This is the outward-facing half of a toy robot's right arm, silver, with a curled fist. The arm is rigid and turns at the shoulder. Coordinates start at the shoulder axis on the arm's seam plane: x forward, y up, with the arm hanging.

The inner half meets yours along one outline, except at the top: there it runs on up to the shoulder, and its open hollow lies behind the middle 20 mm of your top edge. The upper arm is 29 mm wide at y = -11.5. The wrist is at (6.3, -56.8), with the fist swung 21 degrees forward, about 37 mm across and ending 95 mm from the axis. The inner half has locating pins 2 mm in diameter and 2.5 long at (3, -22) and (12, -72).

A shoulder cover hides the top; its notch is 30 mm wide and 9.15 mm high above the seam. At (-9, -37.4) a black cap with a 4 mm spigot sits on a face 9.5 mm above the seam. Accessories of up to 10 g plug into a 6 mm hole at the front of the fist, centred on the seam, 19 mm below the wrist.

Children will pull the fist with 70 N, and falls land on it. We need 100,000 a year.

An arm 95 mm long and up to 26 mm thick has to be hollow to stay light and free of sink marks, so this half is an ABS shell with 1.6 mm walls, moulded and sprayed silver. The hollow runs on into each finger, the cuff and the elbow boss. Without that the fingers would be 3.5 mm thick, and their tips, the cuff and the rear of the elbow boss about 4 mm, which would show sink marks. Webs a little over 2 mm thick stay between the fingertips. Two spots stay 3 to 3.4 mm thick and may still sink a little: a strip of the rear finger beside the knuckles, about 3 mm wide and 10 long, and the plastic over the pin hole in the fist. Look for marks there on the first mouldings. It parts on the seam plane and is drafted away from it. The seam edge is the cement land, all but the middle 20 mm of the top edge, which has nothing behind it.

Two bosses with 2.1 mm holes take the other half's pins and hold the edges in line while the cement sets. The hole in the fist is 8.9 mm deep rather than 7, to leave less solid plastic over it. The upper arm stands 9 mm above the seam, 0.15 under the shoulder cover's notch. The fist stands 12.5 mm high with four separate fingers, rounded because it may land first in a side fall.

Half of the 6 mm accessory hole lies in this piece as an open groove, so it needs no slide. A round boss at the elbow brings the cap's seat to 9.5 mm, with a 4.1 mm hole for its spigot.

Raised sinews and a rivet in a dimple decorate the forearm; they face the way the mould opens. The strength of the cemented seam at 70 N is to be tested.

The part in CadQuery (millimetres):

```python
"""Right arm outer."""

import math
import cadquery as cq

THIN_WALL = 1.6
DRAFT = 0.7
CORE_DRAFT = 0.5
BEVEL = 40
PEG_D = 2
UPPER_ARM, UPPER_HALF = [(-14.5, -11.5), (-15.7, -43), (-4, -43), (-3, -35.5), (11.3, -33), (14.5, -11.5)], 9
FOREARM, FOREARM_HALF = [(-14.5, -38), (-7.2, -62), (18.3, -52.2), (9.6, -28)], 7.8
ELBOW_ROOM = [(-13, -24), (-13, -41), (12, -41), (10, -24)]
ELBOW_AT = (-9, -37.4)
ELBOW_R = 9
WRIST_AT, WRIST_ANGLE, CUFF_HALF = (6.3, -56.8), 21, (15.5, 2.4, 10)
FIST = [(-13.2, -1), (-17.8, -13), (-16.4, -25), (-12.8, -35), (15.2, -35), (18.6, -25), (19.6, -11), (14.2, -1)]  # from the wrist
KNUCKLE_LINE = [(-25, 0), (-25, -23), (-10.6, -23), (-10.6, -14.6), (11, -14.6), (11, -22.4), (25, -22.4), (25, 0)]
FINGER_ROOM_LINE = [(-25, 0), (-25, -25.1), (-6.4, -25.1), (-6.4, -16.7), (8.6, -16.7), (8.6, -24.5), (25, -24.5), (25, 0)]  # the rooms in the fingers start beyond it, a wall's thickness from the knuckles' groove
FIST_HALF, FINGER_PITCH, FINGER_X, FINGER_Y = 12.5, 7.5, 1.1, (-13, -38)
GRIP_HOLE_Y, GRIP_HOLE_R = -19, 3
ARM_RIVET_AT, ARM_RIVET_R, DIMPLE_R, DIMPLE_DEPTH = (4.4, -52.6), 1.4, 2.1, 0.4
ARM_PEGS = ((3, -22), (12, -72))


def tan(degrees):
    return math.tan(math.radians(degrees))


def between(x0, x1, y0, y1):
    """The corners of a rectangle."""
    (x0, x1), (y0, y1) = sorted((x0, x1)), sorted((y0, y1))
    return [(x0, y0), (x1, y0), (x1, y1), (x0, y1)]


def around(x, y, width, height):
    return between(x - width / 2, x + width / 2, y - height / 2, y + height / 2)


def shrunk(outline, inset):
    """A polygon with each side moved inward, running anticlockwise."""
    points = [cq.Vector(*p) for p in outline]
    if sum(a.cross(b).z for a, b in zip(points, points[1:] + points[:1])) < 0:
        points.reverse()
    moved = []
    for before, point, after in zip(points[-1:] + points, points, points[1:] + points[:1]):
        a, b = (cq.Vector(0, 0, 1).cross(way.normalized()) for way in (point - before, after - point))
        moved.append(point + (a + b) * (inset / (1 + a.dot(b))))
    return [(p.x, p.y) for p in moved]


def section(outline, corner, inset, z):
    """The outline moved inward, with its round corners, at a height."""
    if corner:
        wire = cq.Wire.makePolygon(shrunk(outline, corner), close=True).offset2D(corner - inset)[0]
    else:
        wire = cq.Wire.makePolygon(shrunk(outline, inset), close=True)
    return wire.moved(cq.Location((0, 0, z)))


def pad(outline, height, on=cq.Location(), corner=0, edge=0, inset=0, draft=DRAFT):
    """A drafted block on a polygon, with round corners and a round top edge. With inset: the room inside it."""
    rise = height - inset
    bottom = section(outline, corner, inset, 0)
    top = section(outline, corner, inset + rise * tan(draft), rise)
    block = cq.Solid.makeLoft([bottom, top], True)
    if edge > inset:
        block = block.fillet(edge - inset, block.faces(">Z").Edges())
    return block.moved(on)


def post(start, way, length, d, draft=0):
    """A round pin or hole that narrows by its draft along its way."""
    if draft:
        return cq.Solid.makeCone(d / 2, d / 2 - length * tan(draft), length, cq.Vector(*start), way)
    return cq.Solid.makeCylinder(d / 2, length, cq.Vector(*start), way)


def fused(first, *others):
    return first.fuse(*others).clean()


X = cq.Vector(1, 0, 0)
Z = cq.Vector(0, 0, 1)
WRIST = cq.Location((*WRIST_AT, 0), (0, 0, WRIST_ANGLE))


def arm_form(inset=0):
    fist = pad(FIST, FIST_HALF - 2, WRIST, corner=8, edge=5.5, inset=inset, draft=2)
    palm = pad(shrunk(FIST, -0.4), FIST_HALF, WRIST, corner=9, edge=7, inset=inset, draft=2)
    palm = palm.intersect(pad(KNUCKLE_LINE, 20, WRIST, inset=inset, draft=3)).clean()
    upper_arm = pad(UPPER_ARM, UPPER_HALF, edge=0 if inset else 2, inset=inset, draft=2)
    parts = [upper_arm, pad(FOREARM, FOREARM_HALF, corner=3.4, edge=2.8, inset=inset, draft=2), fist, palm]
    if inset:
        passages = [(around(0.5, 0, 24.6, 14), WRIST), (around(FINGER_X, FINGER_Y[1] + 8.6, 4 * FINGER_PITCH - 0.6, 12), WRIST), (ELBOW_ROOM, cq.Location())]
        parts += [pad(outline, FOREARM_HALF - 0.2, on, corner=3.4, edge=2.8, inset=inset, draft=2) for outline, on in passages]
    return fused(*parts)


def grip_hole():
    """Takes the peg of a toy pistol."""
    return post((10, GRIP_HOLE_Y, 0), X, 20, 2 * GRIP_HOLE_R).moved(WRIST)


def finger(outer, inset=0):
    """A curled finger with round flanks; the two outer ones are shorter. With inset: the room inside it, open at the seam."""
    root, tip = FINGER_Y[0], FINGER_Y[1] + 1.2 * outer
    outline = [(root + inset, -inset), (root + inset, FIST_HALF - 0.4), (tip + 8, FIST_HALF - 0.1), (tip + 0.9, FIST_HALF - 4.4), (tip - inset / 9, -inset)]
    points = shrunk(outline, inset)
    side = (
        cq.Sketch()
        .polygon(points + points[:1])
        .vertices(cq.selectors.BoxSelector((tip - 5, 1, -1), (root - 3, 20, 1)))
        .fillet(4.5 - inset)
    )
    half = FINGER_PITCH / 2 + 0.55 - inset
    low, high = half + tan(1), half - 20 * tan(1)
    flanks = cq.Workplane("XZ").polyline([(-low, -1), (low, -1), (high, 20), (-high, 20)]).close().extrude(60, both=True)
    return (
        cq.Workplane("YZ")
        .placeSketch(side)
        .extrude(half + 1, both=True)
        .intersect(flanks)
        .edges()
        .filter(lambda e: abs(e.Center().x) > 1 and e.Center().z > 0.1 and e.Center().y < root - 1)
        .fillet(2.8 - inset)
        .val()
    )


def fingers(inset=0):
    """All four, cut off at the knuckles. With inset: the rooms inside them."""
    knuckles = pad(FINGER_ROOM_LINE if inset else shrunk(KNUCKLE_LINE, -0.5), 20, WRIST, draft=-3)
    digits = [finger(abs(k) > 1, inset).moved(WRIST * cq.Location((FINGER_X + k * FINGER_PITCH, 0, 0))) for k in (-1.5, -0.5, 0.5, 1.5)]
    return fused(*digits).cut(knuckles).clean()


def arm_shell(outer):
    band = around(0, 0, 2 * CUFF_HALF[0], 2 * CUFF_HALF[1])
    room = fused(arm_form(THIN_WALL), fingers(THIN_WALL), pad(band, CUFF_HALF[2], WRIST, inset=THIN_WALL, draft=2))
    room = room.cut(*[post((*at, 0), Z, 15, PEG_D + 2.2, -DRAFT) for at in ARM_PEGS]).clean()
    cuff = pad(band, CUFF_HALF[2], WRIST, draft=2)
    cuff = cuff.fillet(1.8, [e for e in cuff.Edges() if e.Center().z > 0.1])
    shell = fused(arm_form(), cuff, *outer)
    return fused(shell, fingers()).cut(room, grip_hole()).clean()


def make_right_arm_outer():
    sinews = [
        cq.Workplane("XY", origin=(0, 0, FOREARM_HALF - 0.3))
        .moveTo(*start)
        .threePointArc(middle, end)
        .offset2D(1.3 / 2)
        .extrude(0.9)
        .val()
        for start, middle, end in (((-7.6, -44), (-5.4, -52), (-1, -58.4)), ((-5, -44), (-3, -51.4), (1.4, -57.6)), ((-1.6, -40), (-0.6, -49.6), (3.4, -56.6)))
    ]
    rivet = (
        cq.Workplane("YZ", origin=(*ARM_RIVET_AT, FOREARM_HALF - DIMPLE_DEPTH))
        .sphere(ARM_RIVET_R)
        .intersect(cq.Workplane(obj=post((*ARM_RIVET_AT, FOREARM_HALF - 1), Z, 4, 2 * DIMPLE_R)))
    )
    dimple = post((*ARM_RIVET_AT, FOREARM_HALF), -Z, DIMPLE_DEPTH, 2 * DIMPLE_R, BEVEL)
    elbow = post((*ELBOW_AT, 0), Z, UPPER_HALF + 0.5, 2 * ELBOW_R, 2)
    holes = [post((*at, 0), Z, depth, PEG_D + 0.1, CORE_DRAFT) for at, depth in zip(ARM_PEGS, (UPPER_HALF - 2, FIST_HALF - 2 - THIN_WALL))]
    elbow_room = post((*ELBOW_AT, 0), Z, UPPER_HALF + 0.5 - THIN_WALL, 2 * (ELBOW_R - THIN_WALL), 2)
    arm = cq.Workplane(obj=arm_shell([elbow, *sinews])).cut(cq.Workplane(obj=dimple)).union(rivet)
    for hole in [*holes, elbow_room, post((*ELBOW_AT, 3), Z, 10, 4.1)]:
        arm = arm.cut(cq.Workplane(obj=hole))
    return arm


result = make_right_arm_outer()
```
